In a urine analyzer, racks of tubes slide left across a deck; in the central lane a hook draws each one rearward. This part is the lane's floor. Datum: x from the unit's middle, y from the body's front, z from the bench.

- Lie flush between decks ending at x = -32.3 and 31.3, tops at z = 84.66, and between walls at y = -228.6 and 1.2.
- Stand on M3 standoffs, tops at z = 82, at (16, -40), (-24, -9), (16, -205), (-24, -218).
- Pass 2.66 mm pawls: from the right at y = -178 and -58 as far as x = -5.3; from the left at y = -190 and -70 as far as x = -3.5.
- Pass a 2.66 mm hook at x = -10, from y = -33.5 rearward.
- Hold an M5 x 0.5 sensor at (-22.45, -203).
- Carry a sliding rack, 208 mm long, 2.5 N, and a leaning hand. Steel ribs run below, tops at z = 76.5; the pawls' crossbars travel over them, tops at z = 80.6.
- Urine and disinfectant. 300 a year.

The floor is wetted by urine and rubbed by racks, so I use bare 304 stainless, laser-cut from 2.66 mm sheet and passivated. That gauge fills the height between standoffs and deck tops exactly.

The plate is 63 x 229 mm, leaving 0.3 mm at each neighbour. The pawl slots are 4.5 mm wide, 0.9 mm clear on each side, and run out through the plate's edges so that pawls pass from deck to deck. They end at x = -9 and x = 0, beyond the pawls' reach. The hook's slot is 5.5 mm wide and open at the rear.

All four M3 holes are countersunk to 6.9 mm, because a raised head would catch a rack. The sensor screws into a thread in the plate.

The slots leave a middle tongue without a standoff. A 208 mm rack bridges it; under a hand it can bend no more than 5.5 mm before it rests on the ribs, and only 1.4 mm while a crossbar stands beneath it.

The part in FreeCAD (millimetres):

```python
"""Lane plate; z = 0 is its top, 84.66 above the bench. x and y are the brief's."""

import FreeCAD as App
import Part
from FreeCAD import Vector

COVER_T = 1.21
HEAVY_T = 2.66
PLATE_T = 6.35
M5 = 5
FREE3 = 3.4
SINK3 = 6.9
GAP = 0.3
FRONT = COVER_T  # face of the front wall
TRAY_Y = -235
LANE, LANE_PLATE = -10, (-32, 31)
RACK_W = 24.9
RACK_Y = -124
GROOVE_Y = 93
LANE_EYE = (LANE - RACK_W / 2, -203)  # stops the feed when the first rack stands in the lane
DECK_POSTS = {"lane": [(16, -40), (-24, -9), (16, -205), (-24, -218)]}
EYE_D = M5
RACK_TRAVEL = 250
RIB_START = -16
BAR_AHEAD = 26
PAWL_LINES = (-54, 66)
PAWL_SLOT = 4.5
OVERTRAVEL = 5
HOOK_W = 5
HOOK_SLOT = 5.5


def panel(xs, ys, thickness, radius):
    """A plate with its top at z = 0 and its upright edges rounded."""
    plate = Part.makeBox(xs[1] - xs[0], ys[1] - ys[0], thickness, Vector(xs[0], ys[0], -thickness))
    return plate.makeFillet(radius, [e for e in plate.Edges if e.BoundBox.ZLength > thickness / 2])


def holes(points, d, depth=20, sink=0):
    """Holes that enter at z = 0, downwards."""
    down = Vector(0, 0, -1)
    tool = Part.makeCylinder(d / 2, depth, Vector(0, 0, 0), down)
    if sink:
        tool = tool.fuse(Part.makeCone(sink / 2, 0, sink / 2, Vector(0, 0, 0), down))
    return [tool.translated(Vector(x, y, 0)) for x, y in points]


def slots(points, length, width, depth=10, angle=0):
    r = width / 2
    a = length / 2 - r
    outline = [
        Part.LineSegment(Vector(-a, -r, 0), Vector(a, -r, 0)),
        Part.Arc(Vector(a, -r, 0), Vector(a + r, 0, 0), Vector(a, r, 0)),
        Part.LineSegment(Vector(a, r, 0), Vector(-a, r, 0)),
        Part.Arc(Vector(-a, r, 0), Vector(-a - r, 0, 0), Vector(-a, -r, 0)),
    ]
    face = Part.Face(Part.Wire([c.toShape() for c in outline]))
    tool = face.extrude(Vector(0, 0, -depth))
    tool.rotate(Vector(0, 0, 0), Vector(0, 0, 1), angle)
    return [tool.translated(Vector(x, y, 0)) for x, y in points]


BAR_HOME = RIB_START + BAR_AHEAD  # the feed's crossbar at the lane
HOOK_Y = RACK_Y + GROOVE_Y

deck = panel(LANE_PLATE, (TRAY_Y + PLATE_T + GAP, FRONT - GAP), HEAVY_T, 1)

cuts = []
for side in (-1, 1):  # the pawls' slots
    x = side * (BAR_HOME + RACK_TRAVEL / 2) - 7 + OVERTRAVEL * (side < 0)
    cuts += slots([(x, RACK_Y + side * y) for y in PAWL_LINES], RACK_TRAVEL + 24, PAWL_SLOT)
cuts += slots([(LANE, 0)], HOOK_W + 6 - 2 * HOOK_Y, HOOK_SLOT, angle=90)  # the hook's slot
cuts += holes([LANE_EYE], EYE_D)
cuts += holes(DECK_POSTS["lane"], FREE3, sink=SINK3)

result = deck.cut(cuts)
Part.show(result)
```
